Please design the lid and control face of a router's console. It drops over a folded tray and must lift off with all its controls.

Datum: middle of the tray's floor. The tray is 398 wide and 159 deep, with closed ends and an open front and back. Its ends carry lips for a face that slopes 20 degrees, higher at the back, and passes through z = 114 at the middle. M4 nuts sit in the lips at x = ±186, and at -17 and 62 up the slope from the middle.

The face carries:
- a display with 127 x 34 mm of visible dots, on four press-in standoffs (4.2 mm holes) at ±88 and ±27 about its centre
- eight 16 mm push buttons with 20 mm heads
- a joystick, two push buttons with 30 mm heads and an emergency stop, all for 22 mm holes; the stop has a 60 mm collar

People press and lean on it with dusty hands. The stop must be easy to hit and hard to confuse.

The tray closes the ends, so the cover needs only a front, a sloping face and a back: one sheet with two bends. I use 2 mm DC01, laser-cut with every opening in the flat and powder coated. It is 400 wide and 164 deep, which leaves 0.5 mm to the tray at front and back.

On the left is the display, with a 135 x 38 window that shows all the dots. The eight buttons stand below it in two rows, 37.5 apart across and 32 up the slope, so a finger has 12 mm or more between heads. The joystick is next to them.

An open window lets dust fall in past the display, and a hand that leans there presses on its glass. So I close it with a clear polycarbonate pane, 145 x 48 and 2 mm thick, taped on top of the painted face on a 5 mm rim all round the window. There a hand presses it onto its tape, not off it. With 100 N on its middle the pane gives about 1.4 mm, and the display's glass lies 2.5 mm below the face.

The emergency stop sits alone at the right. Its collar clears the nearest button head by 24 mm (69 - 30 - 15).

Operator holes are 16.3 and 22.3, for paint and easy fitting. Four 5.5 mm holes take the M4 screws into the tray's lips.

CAD program (FreeCAD, mm):

```python
"""Console cover."""

import math
import FreeCAD as App
import Part
from FreeCAD import Vector


def both(half, middle=0):
    """Two values, one to each side of a middle."""
    return (middle - half, middle + half)


def row(count, pitch, middle=0):
    """Evenly spaced values about a middle."""
    return tuple(middle + (k - (count - 1) / 2) * pitch for k in range(count))


def grid(*axes):
    """The points at all the given x, y and z."""
    xs, ys, zs = (a if isinstance(a, tuple) else (a,) for a in axes)
    return [(x, y, z) for x in xs for y in ys for z in zs]


def shifted(points, x=0, y=0, z=0):
    return [(a + x, b + y, c + z) for a, b, c in points]


SHEET_T = 2
STANDOFF_D = 4.2
CONSOLE_W, CONSOLE_D, CONSOLE_H, CONSOLE_SLOPE = 400, 164, 114, 20
CONSOLE_PANEL = App.Placement(Vector(0, 0, CONSOLE_H), App.Rotation(Vector(1, 0, 0), CONSOLE_SLOPE))
CONSOLE_SCREWS = grid(both(186), (-17, 62), 0)
DISPLAY_AT, DISPLAY_W, DISPLAY_H, DISPLAY_SCREWS = (-76, 38), 135, 38, grid(both(88), both(27), 0)  # the dots cover 127 x 34
KEYS, KEY_HOLE, SWITCH_HOLE = grid(row(4, 37.5, -96), (-22, -54), 0), 16, 22
JOYSTICK_AT, START_AT, HOLD_AT, STOP_AT = (18, -48, 0), (77, 22, 0), (77, -43, 0), (145, 11, 0)
CUT_EXTRA = 1  # the cutters stand out of the sheet on both sides


def holes(points, d):
    """Cutters through the panel, whose top is at z = 0."""
    return [Part.makeCylinder(d / 2, SHEET_T + 2 * CUT_EXTRA, Vector(x, y, z - SHEET_T - CUT_EXTRA)) for x, y, z in points]


def bends(shape, y):
    """The edges along x at y and -y, above the open bottom."""
    return [
        e for e in shape.Edges
        if abs(e.CenterOfMass.x) < 1e-4 and abs(abs(e.CenterOfMass.y) - y) < 1e-4 and e.CenterOfMass.z > 1
    ]


window = Part.makeBox(
    DISPLAY_W, DISPLAY_H, SHEET_T + 2 * CUT_EXTRA,
    Vector(DISPLAY_AT[0] - DISPLAY_W / 2, DISPLAY_AT[1] - DISPLAY_H / 2, -SHEET_T - CUT_EXTRA),
)
window = window.makeFillet(1, [e for e in window.Edges if abs(e.CenterOfMass.z + SHEET_T / 2) < 1e-4])

openings = [window]  # a clear pane, 145 x 48 x 2, is taped over it
openings += holes(shifted(DISPLAY_SCREWS, *DISPLAY_AT), STANDOFF_D)
openings += holes(KEYS, KEY_HOLE + 0.3)
openings += holes([JOYSTICK_AT, START_AT, HOLD_AT, STOP_AT], SWITCH_HOLE + 0.3)  # IEC 60947-5-1, 22 mm
openings += holes(CONSOLE_SCREWS, 5.5)

half = CONSOLE_D / 2
slope = math.radians(CONSOLE_SLOPE)
rise = half * math.tan(slope)
inner_half = half - SHEET_T
inner_rise = inner_half * math.tan(slope)
inner_h = CONSOLE_H - SHEET_T / math.cos(slope)
section = [
    (half, 0), (half, CONSOLE_H + rise), (-half, CONSOLE_H - rise), (-half, 0),
    (-inner_half, 0), (-inner_half, inner_h - inner_rise), (inner_half, inner_h + inner_rise), (inner_half, 0),
]
points = [Vector(-CONSOLE_W / 2, y, z) for y, z in section]
piece = Part.Face(Part.makePolygon(points + points[:1])).extrude(Vector(CONSOLE_W, 0, 0))

# an inside bend radius of one thickness
piece = piece.makeFillet(SHEET_T, bends(piece, inner_half))
piece = piece.makeFillet(2 * SHEET_T, bends(piece, half))

piece = piece.cut([opening.transformed(CONSOLE_PANEL.toMatrix()) for opening in openings])

result = piece
Part.show(result)
```
